- A fixed blade that supports one leg of a steel angle while a moving blade shears it. Two at right angles make the full support.
- Datum: the corner where the angle's heel lies. The cutting edge starts there and runs along the leg, which is up to 120 mm long and 12 mm thick.
- Seat in the frame plate: 25 mm deep, 170 mm long from the corner, with a shoulder 50 mm behind the cutting edge.
- M12 screws come through the plate 45 and 115 mm from the corner, 25 mm behind the edge.
- Gap-setting screws push on the blade's front face 18 and 142 mm from the corner.
- Load: 830 kN toward the shoulder, as a shock at every cut.
- 600 needed a year; edges wear and must be renewable on site.

Shock decides the steel. S7 is a tough tool steel that stands blows from thick legs better than harder, more brittle grades.

The shape is a plain bar, 160 x 50 x 25 mm. Its two M12 threads are 70 mm apart, central and cut right through, so the bar can be turned end for end or face for face. All four long edges can cut before it needs grinding.

At 160 mm it is longer than the leg, and its back edge spreads 830 kN over 160 x 25 mm, or 208 N/mm² on the seat's shoulder. It also reaches past both gap-setting screws.

A plain section suits sawing from flat bar. The threads are cut soft, then the bar is hardened and its four long sides are ground.

The part in build123d (millimetres):

```python
"""Angle insert. The origin is the middle of its front face, 80 mm along from the heel's corner and 25 mm behind the cutting edge."""

from build123d import *

REAR = (0, 1, 0)
SIDES = (-1, 1)  # front and rear, or left and right
CUT = Mode.SUBTRACT
BLADE_T = 25
ANGLE_INSERT_L = 160
ANGLE_INSERT_W = 50
ANGLE_INSERT_BOLTS = 70


def facing(at, z, x=None):
    """A place whose z axis points along z."""
    return Location(Plane(origin=at, z_dir=z, x_dir=x))


def block(x0, x1, y0, y1, z0, z1, mode=Mode.ADD):
    with Locations(((x0 + x1) / 2, (y0 + y1) / 2, (z0 + z1) / 2)):
        Box(abs(x1 - x0), abs(y1 - y0), abs(z1 - z0), mode=mode)


def boss(points, along, diameter, length, mode=Mode.ADD):
    with Locations(*[facing(p, along) for p in points]):
        Cylinder(diameter / 2, length, align=(Align.CENTER, Align.CENTER, Align.MIN), mode=mode)


def drill(points, along, diameter, depth):
    boss(points, along, diameter, depth, CUT)


with BuildPart() as insert:
    block(-ANGLE_INSERT_L / 2, ANGLE_INSERT_L / 2, 0, BLADE_T, -ANGLE_INSERT_W / 2, ANGLE_INSERT_W / 2)
    drill([(s * ANGLE_INSERT_BOLTS / 2, 0, 0) for s in SIDES], REAR, 12, BLADE_T)

result = insert.part
```
